Two identical mounts carry a 20 g diaphragm pump inside a hand-held wand and keep its motor's buzz from the hand, so 4,000 are needed a year. Measured from the housing's axis, with y to the back, the 12 mm motor is centred at y 2.5 mm; each mount stands in a chassis pocket 22.5 mm wide and 4.5 mm long, with its floor at y −5.2 mm; a 6 mm hose with a 4 mm bore passes at x 10.5, y 2.5 mm, and inside the upper mount it is stretched over the pump's 4.8 mm barb, which swells it to about 6.6 mm; and the housing's bore narrows from 15.7 mm radius at the mouth, where everything slides in, to 15.16 mm at the lower mount and 15.04 mm at the upper. The pump's head, 4.5 mm above the middle of the upper pocket, is pushed down when its suction hose is plugged in, and the mounts must also press the chassis forward against the housing so nothing shifts in a 1 m drop.

The pump needs a soft seat that also takes up the play between chassis and housing. I compression-mould it in EPDM rubber, as one block with a flat side for the chassis.

The block is 23 mm wide and 5 mm thick, 0.5 mm over the pocket each way, so it stays put without fasteners. The 11.5 mm bore stretches over the 12 mm motor.

Two small pips at the back reach 15.7 mm from the axis. They just fit the housing's mouth and are squeezed by 0.5 to 0.7 mm as the bore narrows, which presses the chassis forward. Between them and the motor the rubber is thinned to a 1.6 mm web, to pass less vibration.

A collar stands 2 mm out of one face. On the upper mount it meets the pump's head and takes the push of plugging in; on the lower one it is idle, but one mould serves both. A 6.2 mm notch clears the hose at the lower mount. At the upper one the hose, swollen to 6.6 mm by the barb, presses about 0.2 mm into the rubber on each side; the rubber gives, and the barb inside keeps the hose open.

CAD program (build123d, mm):

```python
"""Mount."""

from build123d import *

GRIP_R = 17.5
SHELL_WALL = 1.8
SHELL_BORE_R = GRIP_R - SHELL_WALL
DECK_Y = -5.2
PUMP_Y = 2.5
OUTLET_X = 10.5
MOTOR_D = 12
MOUNT_W, MOUNT_R, MOUNT_T, MOUNT_SQUEEZE = 23, 14.9, 5, 0.5
BUFFER_D = 14.4
BUFFER_H = 2
PIP_R = 1.1
PIP_ANGLE = 22
HOSE_D = 6


def turned(*outline):
    """A body of revolution about Z from (radius, height) corners."""
    with BuildPart() as body:
        with BuildSketch(Plane.XZ):
            Polygon(*outline, align=None)
        revolve(axis=Axis.Z)
    return body.part


def tube(d, bore, length):
    return turned((bore / 2, 0), (d / 2, 0), (d / 2, length), (bore / 2, length))


def mount_outline():
    with BuildSketch() as outline:
        Circle(MOUNT_R)
        with Locations((0, DECK_Y)):
            Rectangle(MOUNT_W, 2 * MOUNT_R, align=(Align.CENTER, Align.MIN), mode=Mode.INTERSECT)
    return outline.sketch


with BuildPart() as mount:
    with BuildSketch() as outline:
        add(mount_outline())
        with Locations((OUTLET_X, PUMP_Y)):
            Circle(HOSE_D / 2 + 0.1, mode=Mode.SUBTRACT)
        fillet(outline.vertices(), 0.6)
        with PolarLocations(SHELL_BORE_R - PIP_R, 2, 90 - PIP_ANGLE, 4 * PIP_ANGLE):  # pips wedge in the shell's taper and take up the chassis's play
            Circle(PIP_R)
        with Locations((0, PUMP_Y)):
            Circle((MOTOR_D - MOUNT_SQUEEZE) / 2, mode=Mode.SUBTRACT)
    extrude(amount=MOUNT_T / 2, both=True)
    with Locations((0, PUMP_Y)):  # a buffer for the pump's head: it takes the push of plugging in
        add(tube(BUFFER_D, MOTOR_D - MOUNT_SQUEEZE, MOUNT_T / 2 + BUFFER_H))
    chamfer(mount.edges().group_by(Axis.Z)[-1].sort_by(SortBy.RADIUS)[0], 0.5)  # lead-in
    with BuildSketch(Plane.XY.offset(0.8)) as relief:  # a thin web keeps the motor's buzz from the shell
        Circle(MOUNT_R - 1.5)
        with Locations((0, PUMP_Y)):
            Circle(MOTOR_D / 2 + 1.5, mode=Mode.SUBTRACT)
        with Locations((0, PUMP_Y + 4.7)):
            Rectangle(MOUNT_W - 3, MOUNT_R, align=(Align.CENTER, Align.MIN), mode=Mode.INTERSECT)
        fillet(relief.vertices(), 0.5)
    pocket = extrude(amount=MOUNT_T, mode=Mode.PRIVATE)
    add([pocket, pocket.mirror(Plane.XY)], mode=Mode.SUBTRACT)

result = mount.part
```
